Background: a small car's differential passes its torque to each wheel through a bevel gear with a stem, which leaves the case through a seal. Distances are along the stem from the point where the gear axes cross.
- Meshes with four planets: 10 teeth, module 0.7, axes at 90 degrees, to give 1.6 to 1.
- A spider fills the middle up to 1.2.
- The case's inner face is at 5.5. An O-ring, 5 x 1.5 mm, sits from there to 7.6, then a 5.2 mm journal bore to 11.9.
- Outside, a drive cup starts at 12.0 with a square socket, 3.85 mm across and 2.4 mm deep. A 1.7 x 8 countersunk tapping screw, its head at 15.8, pulls the cup on.
- Torque 0.13 N m both ways, in grease. 800 a year.

The ratio asks for 16 teeth. Gear, journal and drive are one acetal moulding: it slides well in the case's bore and under the O-ring, and there is no joint between gear and stem to slip. At 0.13 N m the teeth, at a mean radius of about 4.6 mm, share 0.13 / 0.0046 = 28 N between four planets, about 7 N each.

The stem is 5 mm, which suits the ring and leaves 0.1 mm all round in the journal. Beyond 12.0 it becomes a 3.8 mm square, 2.4 mm long, that fills the cup's socket. A drafted pilot hole, 1.4 mm at its mouth, runs in from the end to 4.0, deep enough for the screw's tip at 7.8.

A shoulder behind the teeth stops at 5.4, so the gear thrusts on the case with 0.1 mm of play. The mould parts behind the teeth. It is gated on a small boss in the middle of the face, which stays 0.5 mm off the spider.

The part in build123d (millimetres):

```python
"""Side gear. Its stem runs in the differential's journal and ends in a square."""

from math import acos, asin, atan, cos, dist, hypot, pi, radians, sin, tan
from build123d import *

PLAY = 0.1
DIFF_M, SIDE_Z, PLANET_Z = 0.7, 16, 10
SIDE_BACK = 4.9
DIFF_IN = 5.5
DIFF_END = 11.9
SIDE_FACE, STEM_D, STEM_SQUARE, STEM_END, STEM_CORE = 1.7, 5, 3.8, 14.4, 4  # a side gear's stem drives its cup by a square
DIFF_PILOT = 1.3
CENTRED_UP = (Align.CENTER, Align.CENTER, Align.MIN)
CUT = Mode.SUBTRACT
HERE = ((0, 0, 0),)


def outline(points, plane=Plane.XY, radius=0):
    """A polygon on a plane, with rounded corners if a radius is given. It runs anticlockwise, as a drafted extrude needs."""
    area = sum(a[0] * b[1] - a[1] * b[0] for a, b in zip(points, [*points[1:], points[0]]))
    with BuildSketch(plane) as s:
        Polygon(*(points if area > 0 else points[::-1]), align=None)
        if radius:
            fillet(s.vertices(), radius)
    return s.sketch


def turned(profile, axis=Axis.Z, mode=Mode.ADD):
    """Revolves (radius, place along the axis) points about an axis."""
    plane = Plane(axis.position, z_dir=axis.direction)
    revolve(outline(profile, Plane(plane.origin, x_dir=plane.x_dir, z_dir=-plane.y_dir)), axis, mode=mode)


def rod(d, start, end, mode=Mode.ADD, draft=0, at=HERE):
    """A round boss or hole between two points, repeated at each offset; with draft it narrows toward its end."""
    length = dist(start, end)
    with Locations(*at), Locations(Plane(start, z_dir=Vector(end) - Vector(start))):
        if draft:
            Cone(d / 2, d / 2 - length * tan(radians(draft)), length, align=CENTRED_UP, mode=mode)
        else:
            Cylinder(d / 2, length, align=CENTRED_UP, mode=mode)


def polar(r, angle):
    return r * cos(angle), r * sin(angle)


def toothed(count, flank, plane, clock):
    """A gear's outline from three (radius, half angle) points of a flank: root, middle, tip."""
    (root, foot), (tip, land) = flank[0], flank[2]
    with BuildLine() as tooth:
        ThreePointArc(*[polar(r, -half) for r, half in flank])
        Line(polar(tip, -land), polar(tip, land))
        ThreePointArc(*[polar(r, half) for r, half in reversed(flank)])
        Line(polar(root, foot), polar(root, 2 * pi / count - foot))
    with BuildSketch(plane) as s:
        make_face([edge.rotate(Axis.Z, 360 * (k + clock) / count) for k in range(count) for edge in tooth.edges()])
    return s.sketch


def bevel_teeth(module, count, mate, near, far, clock):
    """Straight bevel teeth for shafts at 90 degrees, between two distances from the apex at the origin."""
    cone, reach = atan(count / mate), module * hypot(count, mate) / 2
    base = asin(sin(cone) * cos(radians(20)))

    def involute(angle):
        angle = max(angle, base)
        return acos(min(cos(angle) / cos(base), 1)) / sin(base) - acos(min(tan(base) / tan(angle), 1))

    half = (pi / 2 - 0.12) / count + involute(cone)
    angles = (cone - atan(1.15 * module / reach), cone, cone + atan(0.9 * module / reach))
    loft([toothed(count, [(z * tan(a), half - involute(a)) for a in angles], Plane.XY.offset(z), clock)
          for z in (near, far)], ruled=True)


back, stem, shoulder = DIFF_IN - PLAY, STEM_D / 2, DIFF_END + PLAY
with BuildPart() as p:
    bevel_teeth(DIFF_M, SIDE_Z, PLANET_Z, SIDE_FACE, SIDE_BACK, 0.5)
    turned([(0, 2.4), (3.3, 2.4), (3.8, SIDE_FACE), (5.7, SIDE_FACE), (5.75, SIDE_BACK), (0, SIDE_BACK)], mode=Mode.INTERSECT)
    turned([(0, SIDE_FACE), (1.6, SIDE_FACE), (2, 2.4), (2, SIDE_BACK), (5, SIDE_BACK), (5, back), (stem + 0.06, back),
            (stem, shoulder), (stem - 0.1, STEM_END - 0.4), (stem - 0.5, STEM_END), (0, STEM_END)])
    with PolarLocations(STEM_SQUARE / 2 + 1, 4), Locations((0, 0, shoulder)):
        Box(2, STEM_D, STEM_END - shoulder, align=CENTRED_UP, mode=CUT)
    rod(DIFF_PILOT + 0.1, (0, 0, STEM_END), (0, 0, STEM_CORE), CUT, 0.6)

result = p.part
```
